Please design the seal between a cast motor housing and its flat lid on a washing drone. It keeps water jets (IPX6) off a speed controller, from -10 to 40 °C, and is renewed whenever the lid has been off. We need 2,400 a year for new aircraft.

Radii are from the common centre. The housing's rim is a flat ring from 49 to 51.6 mm. Six screw bosses, 7 mm across, join it on a 46.5 mm radius, every 60°, each with an M3 screw. The lid is flat and 103 mm across. Inside, the lid has a breather hole that reaches out to 41 mm and must stay open. The gap with the screws tight is 0.8 mm.

Both faces are flat, so a flat gasket will do, and a steel-rule die cuts it from sheet in one stroke. I choose EPDM, which stands weather and water and stays soft at -10 °C. The sheet is 1 mm thick; squeezed to 0.8 it is pressed by a fifth.

A narrow ring on the rim alone would have to wind round each boss. Instead it is one plain ring, 103 mm outside to match the lid and 83 inside. That covers the bosses whole, with 1.5 mm to spare, and still leaves the breather hole free by half a millimetre. The six 3.4 mm screw holes have 3.3 mm of rubber on either side. Toward the room the boss presses only the first 1.8 mm of it, and there water that creeps along a screw is stopped. The wide ring also lies flat by itself while the lid is put on.

The model, in OpenSCAD:

```openscad
// Pod gasket.

$fn = 96;

COVER_D = 103;
GASKET_BORE = 83;
COVER_SCREW_R = 46.5;
CLEAR_M3 = 3.4;
GASKET_SHEET = 1;  // squeezed to 0.8 by the lid

module cover_screws() {
    for (k = [0 : 5])
        rotate(30 + 60 * k)
            translate([COVER_SCREW_R, 0])
                children();
}

module pod_gasket_blank() {
    difference() {
        circle(d = COVER_D, $fn = 256);
        circle(d = GASKET_BORE, $fn = 256);
        cover_screws()
            circle(d = CLEAR_M3);
    }
}

linear_extrude(GASKET_SHEET)
    pod_gasket_blank();
```
